In each of the two main joints of a robot's aluminium link arm, 18 M12 cap screws pull the arm on to a reducer with about 50 kN each, and their heads need a part under them that saves the aluminium from being crushed. From the joint's axis the screws stand in three clusters 120° apart, the first on +x: three at radius 96, 14° apart, and three at radius 72, 17° apart. The faced floor is 216 mm across, with 13.5 mm holes. M6 screws for a cable clamp at (−94, ±26) and, in one of the joints, for an earth wire at (40, 69) pass through to threads in the arm. 3,000 are needed a year.

An M12 head on a 13.5 mm hole bears on 111 mm², so 50 kN presses with 450 MPa, too much for cast aluminium. Through a 3.2 mm plate the load spreads at about 45° to a 24.4 mm circle. That is 324 mm² and 154 MPa. The inner screws stand only 21.3 mm apart, so their circles overlap: the middle one of each three keeps about 298 mm², and the aluminium there sees 168 MPa.

The plate itself still sees 450 MPa under each head, which would dent mild steel. Wear plate of 450 HB stands it.

One ring serves all 18 screws. Its 120 mm bore and 214 mm outside leave 3 mm inside the inner heads and 2 mm outside the outer ones, and it drops into the 216 mm seat. Three 6.6 mm holes pass the clamp and earth screws.

It is laser cut, then ground on both faces so that it lies flat. The faces are clamped bare and painted over afterwards, because paint under the heads would creep and lose preload.

The part in build123d (millimetres):

```python
"""Pressure ring."""

import math
from collections import namedtuple
from build123d import *

LEAD_IN = 0.5
CLEARANCE = {3: 3.4, 4: 4.5, 5: 5.5, 6: 6.6, 8: 9, 10: 11, 12: 13.5, 20: 22}
CLAMP_FOOT_SCREWS = 52
CLAMP_REACH = {"column": 38, "link": 24}
PRESSURE_RING, RING_T = (120, 214), 3.2  # bore, outside; ground thickness
LINK_CLAMP_R, LINK_EARTH_AT = 70, (40, 69)  # on the pressure rings
CUT = Mode.SUBTRACT
Hole = namedtuple("Hole", "at d depth tap thread flat", defaults=(0, 0, False))  # at: its z points out of the mouth
Seat = namedtuple("Seat", "at steps cored over")  # steps: (diameter, depth); over: how much metal stands above its face


def tan(degrees):
    return math.tan(math.radians(degrees))


def up(z):
    return Pos(0, 0, z)


def clusters(place, r, angles):
    """Three like groups, 120 degrees apart."""
    return [place * Rot(0, 0, k * 120 + a) * Pos(r, 0) for k in range(3) for a in angles]


def turned(points, place=Pos(), angle=360):
    """The section (radius, z) swept round z."""
    return place * Solid.revolve(Face(Wire.make_polygon([(r, 0, z) for r, z in points])), angle, Axis.Z)


def broken(points, size=LEAD_IN):
    """The same section, drawn anticlockwise, with its outside corners chamfered."""
    out = []
    for a, b, c in zip(points[-1:] + points[:-1], points, points[1:] + points[:1]):
        u, v = Vector(b) - Vector(a), Vector(c) - Vector(b)
        if b[0] > 0 and u.cross(v).Z > 0 and abs(u.dot(v)) < 1e-9 and min(u.length, v.length) > 2 * size:
            out += [tuple(Vector(b) - u.normalized() * size)[:2], tuple(Vector(b) + v.normalized() * size)[:2]]
        else:
            out.append(b)
    return out


def washer(bore, d, z0, z1, edge=0):
    points = [(bore / 2, z0), (d / 2, z0), (d / 2, z1), (bore / 2, z1)]
    return turned(broken(points, edge) if edge else points)


def bored(places, d, depth, flat=False):
    return [Hole(p, d, depth, flat=flat) for p in places]


def hole_shape(h):
    point = 0 if h.flat else h.d / 2 / tan(59)
    thread = [(h.d / 2, -h.thread), (h.tap / 2, -h.thread)] if h.tap and h.thread < h.depth else [(h.tap / 2, -h.depth)] if h.tap else []
    return turned([(0, -h.depth - point), (h.d / 2, -h.depth), *thread, ((h.tap or h.d) / 2, LEAD_IN), (0, LEAD_IN)], h.at)


def seat_shape(s):
    """A face or a stepped bore; each bore has a lead-in."""
    points, top = [(0, s.over)], s.over
    for d, depth in s.steps:
        points += [(d / 2 + LEAD_IN, top), (d / 2, top - LEAD_IN)] if top <= 0 else [(d / 2, top)]
        points.append((d / 2, top := -depth))
    return turned(points + [(0, top)], s.at)


def machine(*features):
    """Cuts seats and holes from the part that is being built."""
    for group in features:
        add([seat_shape(f) if isinstance(f, Seat) else hole_shape(f) for f in group], mode=CUT)


def main_clusters(place):
    return clusters(place, 96, (-14, 0, 14)) + clusters(place, 72, (-17, 0, 17))


def clamp_screws(place, reach):
    return [place * Pos(u * CLAMP_FOOT_SCREWS / 2, reach) for u in (-1, 1)]


RING_CLAMP = Pos(-LINK_CLAMP_R, 0) * Rot(0, 0, 90)
RING_BOLTS = [*clamp_screws(RING_CLAMP, CLAMP_REACH["link"]), Pos(*LINK_EARTH_AT)]  # of a conduit clamp, and of the earth wire
RING_HOLES = bored(main_clusters(up(RING_T)), CLEARANCE[12], RING_T + 1) + bored([p * up(RING_T) for p in RING_BOLTS], CLEARANCE[6], RING_T + 1)
sizes = PRESSURE_RING
holes = RING_HOLES

with BuildPart() as plate:  # spreads the output screws' pull over the aluminium; it is clamped bare, and painted over with its screws
    add(washer(*sizes, 0, RING_T))
    machine(holes)

result = plate.part
```
